Below a powered knee, one link carries the shank of a gait trainer; 200 a year. Positions are x forward and y up from the knee axis, with the leg straight.

- Shaft 20 mm with a 5 mm key; bearing rings, 27 mm across, clamp the hub over 28 mm.
- A push rod's eye, 12 mm wide, acts on an 8 mm pin at (46, 32) with 2.2 kN; peak torque is 90 N m.
- The knee bends 80 degrees. A fixed buffer, 18 mm across, 38 mm from the axis and 80 degrees below forward, must end both ways.
- Two switches, 54 and 65 mm from the axis and 57 degrees below forward, have tips 15.7 mm from the leg's plane. They must see metal throughout the range.
- The cover's slot ahead of the shank must stay shut.
- A sleeve with a 28 × 23 mm bore starts at y = -155 and slides down 100 mm in 10 mm steps, held by a 6 mm pin. Its cuff reaches y = -397. With the sleeve at the top, its 8 mm clamp screw bears on the link's back at y = -198, and a 6 mm stop screw at (-8.5, -162), on the right or the left, reaches 4 mm into the bore; both slide with it.
- Screws: foot arm, M6 at y = -121 and -137; cuff, M5 about y = -134, either side.

Lever, stop, switch cam and shank keep their angles for good if they are one piece, so the bar is milled from 7075.

The head is 24 mm thick. A 12.2 mm fork takes the rod eye, and its cheeks see 2,200 / (8 × 10.8) = 25 MPa at the pin. A curved slot, 19 mm wide, runs round the buffer, and its two ends are the stops.

A sector of 74 mm radius shuts the cover's slot ahead of the shank. Its rim is 30 mm thick, so it passes 0.7 mm from the switches, and it covers them for one degree beyond either end of the range.

Below the head a 40 × 35 mm body carries cuff and foot arm, with one 22 mm hole through it at y = -95, clear of the thigh cover at every angle of the knee. A second hole, at y = -66, would save 37 g but be a finger trap: with the knee bent over 30 degrees it would lie open behind the thigh cover, and as the knee straightens the cover's edge, 1.7 mm from the body's side, would shut all but 9 mm of it. So the body is left solid there. The tongue is 27.6 × 22.6 mm, 0.4 mm under the bore, with eleven pin holes. At its root 90 N m leaves 56 N m, or about 25 MPa with the grooves for clamp and stop screw taken off.

CAD program (FreeCAD, mm):

```python
"""Shank bar. The origin is the knee axis. The lever takes the knee's rod eye; the tongue slides in the sleeve."""

import math
import FreeCAD as App
import Part
from FreeCAD import Vector

SHANK_TRAVEL = 100  # knee to ankle 300 to 400
INDEX_PITCH = 10
INDEX_PIN = 6
TICK_X, TICK_W, TICK_DEPTH = (5, 10), 1, 0.3  # length scales on two faces of the tongue
KNEE_RANGE = (0, 80)
FORK = 12.2
FORK_FLOOR = 14
PIN_D = 8
LEVER = {"hip": (-39, -92), "knee": (46, 32)}  # on the lower link, from the joint's axis
BEARING = {"hip": (25, 47, 12, 32), "knee": (20, 42, 12, 27)}  # 6005 and 6004: bore, outside, width, inner ring
HUB_W = {"hip": 41, "knee": 28}  # over the link's bosses
LINK_W = {"hip": 36, "knee": 24}
KEY_W = 5
KEYWAY = 2.3
SWITCH_ANGLE = {"hip": 106, "knee": -57}
TRIP = 1  # the cam covers both switches through the whole range, and leaves them so many degrees beyond either end; the buffer meets a degree later
STOP_AT = {"hip": (46, 197), "knee": (38, -80)}  # radius and angle of the one post that ends both ways
BUFFER = {"hip": (20, 30), "knee": (18, 22)}  # outside and length; the strokes leave room to squeeze its wall by half
BAR = 40
GROOVE_DEPTH = 2
GROOVE_SPARE = 2
STOP_GROOVE_DEPTH = 4.5
SHANK_STOP_SCREW = (6, 10)
KNEE_LEVER = [(54, 43, 10.5), (35, 43, 10.5), (35, 18, 4), (-20, 18, 18), (-20, -80, 0), (20, -80, 0), (20, 0, 0)]
KNEE_SECTOR_R, KNEE_CAM_R, KNEE_CAM_W = 74, 50, 30  # the sector shuts the cover's slot ahead of the shank and carries the cam
SHANK_W, SHANK_NECK, SHANK_SHOULDER, SHANK_END = 35, -52, -152, -307
SHANK_HOLE, SHANK_HOLE_D = -95, 22  # none higher up, where the thigh cover's edge would slide across it and trap a finger
SLEEVE_Y, SLEEVE_WALL, SLEEVE_PLAY = (-316, -155), 6, 0.4
SHANK_PLUNGER, SHANK_CLAMP, SHANK_STOP = -175, -198, (-8.5, -162)
HANDLE_D = 8
FOOT_ARM_SCREWS = (-121, -137)
CUFF_Y = {"thigh": 126, "upper": -134, "lower": -297}
CUFF_BLOCK_SCREWS = [(10, -11), (-10, 11)]
PITCH = {3: 0.5, 4: 0.7, 5: 0.8, 6: 1, 8: 1.25, 10: 1.5, 12: 1.75, 14: 2}
TAP_DRILL = {3: 2.5, 4: 3.3, 5: 4.2, 6: 5, 8: 6.8, 10: 8.5, 12: 10.2, 14: 12}
CLEAR = {3: 3.4, 4: 4.5, 5: 5.5, 6: 6.6, 8: 9, 10: 11, 14: 14.5}
COUNTERBORE = {4: 8, 5: 9.5, 6: 11, 8: 14, 10: 17.5}
HEAD_DEPTH = {4: 4.2, 5: 5.5, 6: 6.5, 8: 9, 10: 10}
LEAD_IN = 0.5
HUB_PLAY = 0.02
INDEX_HOLE = INDEX_PIN + 0.1
GROOVE_PLAY = 0.2
X, Z = Vector(1, 0, 0), Vector(0, 0, 1)


def polar(radius, angle):
    return radius * math.cos(math.radians(angle)), radius * math.sin(math.radians(angle))


def outline(corners):
    """A face inside corners (x, y, radius), taken anticlockwise."""
    turns = []
    for before, (x, y, radius), after in zip(corners[-1:] + corners[:-1], corners, corners[1:] + corners[:1]):
        here = Vector(x, y, 0)
        a = (here - Vector(before[0], before[1], 0)).normalize()
        b = (Vector(after[0], after[1], 0) - here).normalize()
        turn = a.getAngle(b)
        run = radius * math.tan(turn / 2)
        middle = here + (b - a).normalize() * (radius / math.cos(turn / 2) - radius)
        turns.append((here - a * run, middle, here + b * run, radius))
    edges = []
    for (start, middle, end, radius), (following, *_) in zip(turns, turns[1:] + turns[:1]):
        if radius:
            edges.append(Part.Arc(start, middle, end).toShape())
        edges.append(Part.LineSegment(end, following).toShape())
    return Part.Face(Part.Wire(edges))


def rectangle(x0, x1, y0, y1, *radii):
    """Corners of a rectangle, from the lower left; one radius for all or one for each."""
    radii = (radii or (0,)) * 4
    return [(x0, y0, radii[0]), (x1, y0, radii[1]), (x1, y1, radii[2]), (x0, y1, radii[3])]


def slab(corners, start, end):
    face = outline(corners)
    face.translate(Vector(0, 0, start))
    return face.extrude(Vector(0, 0, end - start))


def sector(radii, angles, half):
    """Part of a ring about z, between two radii and two angles."""
    inner, outer = radii
    base = Vector(0, 0, -half)
    ring = Part.makeCylinder(outer, 2 * half, base).cut(Part.makeCylinder(inner, 2 * half, base))
    ring.rotate(Vector(0, 0, 0), Z, 180)
    rays = (angles[0], (angles[0] + angles[1]) / 2, angles[1])
    wedge = slab([(0, 0, 0)] + [(*polar(2 * outer, angle), 0) for angle in rays], -half, half)
    return ring.common(wedge)


def arc_slot(radius, angles, width, half):
    """A round-ended slot along an arc about z."""
    def at(r, angle):
        return Vector(*polar(r, angle), 0)

    first, last = angles
    middle = (first + last) / 2
    inner, outer = radius - width / 2, radius + width / 2
    arcs = [
        Part.Arc(at(outer, first), at(outer, middle), at(outer, last)),
        Part.Arc(at(outer, last), at(radius, last) + at(width / 2, last + 90), at(inner, last)),
        Part.Arc(at(inner, last), at(inner, middle), at(inner, first)),
        Part.Arc(at(inner, first), at(radius, first) + at(width / 2, first - 90), at(outer, first)),
    ]
    face = Part.Face(Part.Wire([arc.toShape() for arc in arcs]))
    face.translate(Vector(0, 0, -half))
    return face.extrude(Vector(0, 0, 2 * half))


def drill(part, way, points, d, depth):
    """Holes from points on a face; way points out of the work."""
    return part.cut([Part.makeCylinder(d / 2, depth, Vector(*point), way * -1) for point in points])


def seat(part, x, y, d, half):
    """A bore that fits, with its lead-in at both ends."""
    wide = d / 2 + LEAD_IN
    part = part.cut(Part.makeCylinder(d / 2, 2 * half, Vector(x, y, -half)))
    part = part.cut(Part.makeCone(d / 2, wide, LEAD_IN, Vector(x, y, half - LEAD_IN)))
    return part.cut(Part.makeCone(wide, d / 2, LEAD_IN, Vector(x, y, -half)))


def tap(part, way, points, d, depth):
    """A blind thread, drilled three pitches deeper."""
    part = drill(part, way, points, d, depth)
    return drill(part, way, points, TAP_DRILL[d], depth + 3 * PITCH[d])


def counterbore(part, way, points, d, through):
    part = drill(part, way, points, CLEAR[d], through)
    return drill(part, way, points, COUNTERBORE[d], HEAD_DEPTH[d])


def groove(way, start, end, width, depth):
    """A round-ended slot between two points of a face, cut against its normal."""
    start, end = Vector(*start), Vector(*end)
    along = (end - start).normalize() * (width / 2)
    side = way.cross(along)
    edges = [
        Part.LineSegment(start - side, end - side),
        Part.Arc(end - side, end + along, end + side),
        Part.LineSegment(end + side, start + side),
        Part.Arc(start + side, start - along, start - side),
    ]
    return Part.Face(Part.Wire([edge.toShape() for edge in edges])).extrude(way * -depth)


def ticks(heights, half):
    """A length scale on both faces of a tongue."""
    return [groove(Z * s, (TICK_X[0], y, s * half), (TICK_X[1], y, s * half), TICK_W, TICK_DEPTH)
            for s in (-1, 1) for y in heights]


KNEE_SWING = (KNEE_RANGE[0] - TRIP, KNEE_RANGE[1] + TRIP)
KNEE_CAM, KNEE_STOP_SLOT = (tuple(angle + end for end in KNEE_SWING) for angle in (SWITCH_ANGLE["knee"], STOP_AT["knee"][1]))  # angles on the shank bar


def hub_features(part, joint):
    """Bosses, bore and keyway of a link's hub."""
    (bore, _, _, inner_ring), half = BEARING[joint], HUB_W[joint] / 2
    part = part.fuse(Part.makeCylinder(inner_ring / 2, 2 * half, Vector(0, 0, -half))).removeSplitter()
    part = seat(part, 0, 0, bore + HUB_PLAY, half)
    return part.cut(slab(rectangle(0, bore / 2 + KEYWAY, -(KEY_W + HUB_PLAY) / 2, (KEY_W + HUB_PLAY) / 2), -half, half))


SLEEVE_BORE = (BAR - 2 * SLEEVE_WALL, SHANK_W - 2 * SLEEVE_WALL)
SHANK_STEPS = range(0, SHANK_TRAVEL + 1, INDEX_PITCH)
SHANK_TICKS = [SLEEVE_Y[1] - k for k in SHANK_STEPS]  # read at the sleeve's top

bar, half, head = BAR / 2, SHANK_W / 2, LINK_W["knee"] / 2
tongue, thin = ((size - SLEEVE_PLAY) / 2 for size in SLEEVE_BORE)
px, py = LEVER["knee"]

part = slab([*KNEE_LEVER, (*polar(KNEE_SECTOR_R, KNEE_CAM[1]), 0)], -head, head)
part = part.fuse(sector((bar / 2, KNEE_SECTOR_R), (-90, KNEE_CAM[1]), head)).removeSplitter()
corner = Vector(bar, -math.sqrt(KNEE_SECTOR_R**2 - bar**2), 0)  # where the sector meets the bar
part = part.makeFillet(3, [e for e in part.Edges if e.CenterOfMass.distanceToPoint(corner) < 0.01])
part = part.fuse(sector((KNEE_CAM_R, KNEE_SECTOR_R), KNEE_CAM, KNEE_CAM_W / 2)).removeSplitter()
part = part.fuse(slab(rectangle(-bar, bar, SHANK_SHOULDER, SHANK_NECK, LEAD_IN, LEAD_IN, 0, 0), -half, half)).removeSplitter()
root = bar - 1
part = part.fuse(slab([(-root, SHANK_SHOULDER + 1, 0), (-root, SHANK_SHOULDER, 0), (-tongue, SHANK_SHOULDER, 3), (-tongue, SHANK_END, 2), (tongue, SHANK_END, 2), (tongue, SHANK_SHOULDER, 3),
                       (root, SHANK_SHOULDER, 0), (root, SHANK_SHOULDER + 1, 0)], -thin, thin)).removeSplitter()
part = hub_features(part, "knee")
part = part.cut(arc_slot(STOP_AT["knee"][0], KNEE_STOP_SLOT, BUFFER["knee"][0] + 1, head))  # the stop post runs in it
part = seat(part, px, py, PIN_D, head)
part = part.cut(slab(rectangle(px - 20, KNEE_SECTOR_R, py - FORK_FLOOR, py + 20), -FORK / 2, FORK / 2))
part = drill(part, Z, [(0, SHANK_HOLE, half)], SHANK_HOLE_D, SHANK_W)
for s in (-1, 1):
    part = tap(part, Z * s, [(a, CUFF_Y["upper"] + s * b, s * half) for a, b in CUFF_BLOCK_SCREWS], 5, 7)
part = counterbore(part, X * -1, [(-bar, y, 0) for y in FOOT_ARM_SCREWS], 6, BAR)
part = drill(part, Z, [(0, SHANK_PLUNGER - k, thin) for k in SHANK_STEPS], INDEX_HOLE, 2 * thin)
part = part.cut(groove(X * -1, (-tongue, SHANK_CLAMP + GROOVE_SPARE, 0), (-tongue, SHANK_CLAMP - SHANK_TRAVEL - GROOVE_SPARE, 0), HANDLE_D + GROOVE_PLAY, GROOVE_DEPTH))
for s in (-1, 1):  # for the stop screw of either leg
    x, y = SHANK_STOP
    part = part.cut(groove(Z * s, (x, y, s * thin), (x, y - SHANK_TRAVEL, s * thin), SHANK_STOP_SCREW[0] + GROOVE_PLAY, STOP_GROOVE_DEPTH))
part = part.cut(ticks(SHANK_TICKS, thin))

result = part.removeSplitter()
Part.show(result)
```
